This is one half of the outer side wall of a box girder in a 20 t rail cart. Measure from the girder's mid-length and from the underside of the deck.

- It is welded to the other half at mid-length, to the end plate at 2,077 mm and to the deck along its top.
- A wheel's axle lies at 1,200 mm, 360 mm down. A bearing seat is welded inside, from 990 to 1,410 mm and from 20 to 256 mm down.
- The plates that close the girder from below follow this part's lower edge and need room for fillet welds.
- A grease gun must reach a nipple on the axle's line from outside.
- Worst end load: 56 kN, 800 mm beyond the axle. It may come on this part alone.
- The rail head is 535 mm down; stay 60 mm clear of it.
- Indoors, painted with the frame. The cutting table takes 3,000 × 1,500 mm.
- 180 a year.

The wall has to carry a bearing seat, take the bending of the overhang and let a grease gun through. I cut it from 15 mm S235 on the laser; at 2,077 mm long it fits the table.

It is 425 mm deep, which leaves 110 mm over the rail. An 80 mm hole on the axle's line admits the grease gun. That hole makes the weakest section. The end load gives 56 kN × 0.8 m = 45 kN m there, and about 175 MPa with this plate alone counted.

Bending dies away toward the end, so from 1,660 mm the lower edge rises at 19°. The edge at mid-length is bevelled 30° from both faces with a 2 mm root. The butt weld then goes through the full thickness and shrinks evenly on both sides.

The model, in FreeCAD:

```python
"""Outer web. x runs from the girder's mid-length toward its end. y is the height over the tips of the wheel flanges, 20 mm below the rail head; the deck's underside is at y = 555. z = 0 is the middle of the thickness."""

import math
import FreeCAD as App
import Part
from FreeCAD import Vector

FLANGE_H = 20
DECK_L, DECK_W, DECK_Z = 4200, 2100, FLANGE_H + 550
AXLE_X = 1200  # from mid-length to a wheel's axle
WHEEL_D = 350
AXLE_Z = FLANGE_H + WHEEL_D / 2
SIDES = (-1, 1)
PLATE = 15
UNDER_Z = DECK_Z - PLATE
BEVEL, ROOT_FACE = 30, 2  # edges of butt joints; the weld that fills them and is ground flush is left out
LIP = 8  # of the deck over the end plates
END_T = PLATE
END_X = DECK_L / 2 - LIP  # outer face of an end plate
FRAME_X = END_X - END_T
GIRDER_Z, KNEE_X, TAPER = 130, 1660, 19
TIP_Z = GIRDER_Z + (FRAME_X - KNEE_X) * math.tan(math.radians(TAPER))
DISC_HOLE = 80  # for the grease gun; a disc welded on outside has the same hole


def outline(points):
    """A face through the points."""
    return Part.Face(Part.makePolygon(points + points[:1]))


def web_outline(z):
    # Half a web: the halves are butt welded at mid-length to suit the 3000 mm table
    points = [(0, GIRDER_Z), (KNEE_X, GIRDER_Z), (FRAME_X, TIP_Z), (FRAME_X, UNDER_Z), (0, UNDER_Z)]
    return outline([Vector(x, y, z) for x, y in points])


WEB_BEVELS = [(0, 1, side * ROOT_FACE / 2, side * PLATE / 2) for side in SIDES]  # a double V

thickness = PLATE
bevels = WEB_BEVELS

part = web_outline(-thickness / 2).extrude(Vector(0, 0, thickness))
part = part.cut(Part.makeCylinder(DISC_HOLE / 2, thickness + 2, Vector(AXLE_X, AXLE_Z, -thickness / 2 - 1)))

for x, way, root_z, face_z in bevels:
    run = way * abs(face_z - root_z) * math.tan(math.radians(BEVEL))
    profile = outline([Vector(x, 0, root_z), Vector(x + run, 0, face_z), Vector(x, 0, face_z)])
    part = part.cut(profile.extrude(Vector(0, DECK_W, 0)))

result = part
Part.show(result)
```
